- A short standoff that carries something 8 mm to the side of a fixed stub and must not swing round it. On a toy robot it holds a pair of missiles, and the hose guides behind the arms. Two of these five sit on the second axis alone, as spacers. Four more, in two other colours, sit on axle ends at the fenders.
- Datum: the stub's axis. The stub is a cross axle, 4.78 mm over 1.8 mm ribs and 7.9 mm long.
- Second axis, parallel, at 8.0 mm: a pin for a 4.9 mm round hole, with a collar 5.9 mm across that stands 0.7 mm into the part. In the two pieces on the hose guides' stubs, its sprung lips, 5.6 mm over, catch 0.8 mm inside the far face.
- Layers are at 8.0 mm pitch, with pieces on both faces.
- Load: 12 N mm about the stub when both missiles are turned at once.
- 270,000 a year in all three colours, nine to a robot, assembled by hand.

Two round holes would let this piece swing about its stub, so the first hole is a cross. It is 4.76 mm across, 0.02 mm tight on the axle, and straight for 2.8 mm each way from the middle. Toward both faces it opens by 0.1 mm as a lead-in. Twelve N mm over a 4.8 mm cross is about 2.5 N, which ABS carries easily.

The second hole, 8.0 mm away, is round at 4.9 mm, with counterbores of 6.2 by 0.8 mm for the pin's collar and lips.

The body follows the holes: 15.4 mm long, 7.4 mm wide and 7.8 mm thick, with round ends. It therefore fits one layer with 0.2 mm to spare, and either face may go outward.

It is injection moulded, parted halfway through the thickness, with cores from both sides and a gate at the end. No slide is needed. The holes need a brick-grade mould, good to 0.01 mm: at the usual 0.05 mm the cross could lose its 0.02 mm of grip and slip off the stub.

The part in FreeCAD (millimetres):

```python
"""Beam 2."""

import math
import FreeCAD as App
import Part
from FreeCAD import Vector

U = 8.0  # pitch of studs and holes
PLAY = 0.2  # every piece is this much under its grid size
GRIP = 0.02
DRAFT = 0.6
BEAM_W, BEAM_T = 7.4, U - PLAY
HOLE_D, SEAT_D, SEAT = 4.9, 6.2, 0.8  # pin hole and its counterbore
LAND = BEAM_T / 2 - SEAT  # from a hole's middle to its counterbore
STRAIGHT = 2.8  # so far each way from its middle a hole grips, and has no draft
RECESS = 0.8  # depth of the pockets between holes
AXLE_D, AXLE_RIB = 4.78, 1.8
CROSS_D = AXLE_D - GRIP


def row(count, start=0):
    """Holes along X."""
    return [Vector(U * (start + k), 0, 0) for k in range(count)]


def cross(z, across=CROSS_D, rib=AXLE_RIB - GRIP):
    """The section of a cross hole at height z."""
    r, a = across / 2, rib / 2
    tip = math.sqrt(r**2 - a**2)
    arm = [Vector(a, -a, z), Vector(tip, -a, z), Vector(r, 0, z), Vector(tip, a, z), Vector(a, a, z)]
    edges = []
    for k in range(4):
        turn = App.Rotation(Vector(0, 0, 1), 90 * k)
        p = [turn.multVec(v) for v in arm]
        edges += [
            Part.LineSegment(p[0], p[1]).toShape(),
            Part.Arc(p[1], p[2], p[3]).toShape(),
            Part.LineSegment(p[3], p[4]).toShape(),
        ]
    return Part.Wire(edges)


def turned(points):
    """A solid of revolution about Z through (radius, z) points."""
    outline = [Vector(r, 0, z) for r, z in points]
    face = Part.Face(Part.makePolygon(outline + outline[:1]))
    return face.revolve(Vector(0, 0, 0), Vector(0, 0, 1), 360)


def hole_wall(half):
    """(radius, z) of a pin hole that is cored from both ends: a straight land, eased toward -half and half."""
    return [(HOLE_D / 2 + 0.02, -half), (HOLE_D / 2, -STRAIGHT), (HOLE_D / 2, STRAIGHT), (HOLE_D / 2 + 0.02, half)]


def pin_hole():
    """What a pin hole along Z takes away, with a counterbore at both ends."""
    seat, end = SEAT_D / 2, U / 2
    return turned([(0, -end), (seat + 0.03, -end), (seat, -LAND), *hole_wall(LAND), (seat, LAND), (seat + 0.03, end), (0, end)])


def cross_hole():
    """What a cross hole along Z takes away, centred on the origin: a land that grips, and a lead-in at both ends."""
    mouth = (CROSS_D + 0.1, AXLE_RIB + 0.1)
    sections = [cross(-U / 2, *mouth), cross(-STRAIGHT), cross(STRAIGHT), cross(U / 2, *mouth)]
    return Part.makeLoft(sections, True, True)


def slot(a, b, r, z):
    """The outline of the beam at height z, with ends of radius r about a and b."""
    a, b = a + Vector(0, 0, z), b + Vector(0, 0, z)
    side, tip = Vector(0, r, 0), Vector(r, 0, 0)
    return Part.Wire([
        Part.LineSegment(a - side, b - side).toShape(),
        Part.Arc(b - side, b + tip, b + side).toShape(),
        Part.LineSegment(b + side, a + side).toShape(),
        Part.Arc(a + side, a - tip, a - side).toShape(),
    ])


def pocket(z, inset=0.0):
    """The outline of a pocket at height z, with its sides moved in by inset."""
    y = 0.6 - inset
    slope = 0.7 / 1.2
    middle = 0.85 - inset * math.hypot(1, slope)
    low, high = middle - slope * y, middle + slope * y
    points = [Vector(-low, -y, z), Vector(low, -y, z), Vector(high, y, z), Vector(-high, y, z)]
    return Part.makePolygon(points + points[:1])


def recesses():
    """The two pockets between a pair of holes that lie along X."""
    top = BEAM_T / 2
    inset = RECESS * math.tan(math.radians(2))
    upper = Part.makeLoft([pocket(top - RECESS, inset), pocket(top)], True, True)
    upper.translate(Vector(0, 2.2, 0))
    return [upper, upper.rotated(Vector(0, 0, 0), Vector(0, 0, 1), 180)]


holes = row(2)
a, b = holes

r = BEAM_W / 2
top_r = r - BEAM_T / 2 * math.tan(math.radians(DRAFT))
half = Part.makeLoft([slot(a, b, r, 0), slot(a, b, top_r, BEAM_T / 2)], True, True)
for recess in recesses():
    half = half.cut(recess.translated((a + b) / 2))

part = half.fuse(half.mirror(Vector(0, 0, 0), Vector(0, 0, 1))).removeSplitter()
part = part.cut(pin_hole().translated(b))
part = part.cut(cross_hole().translated(a))

result = part
Part.show(result)
```
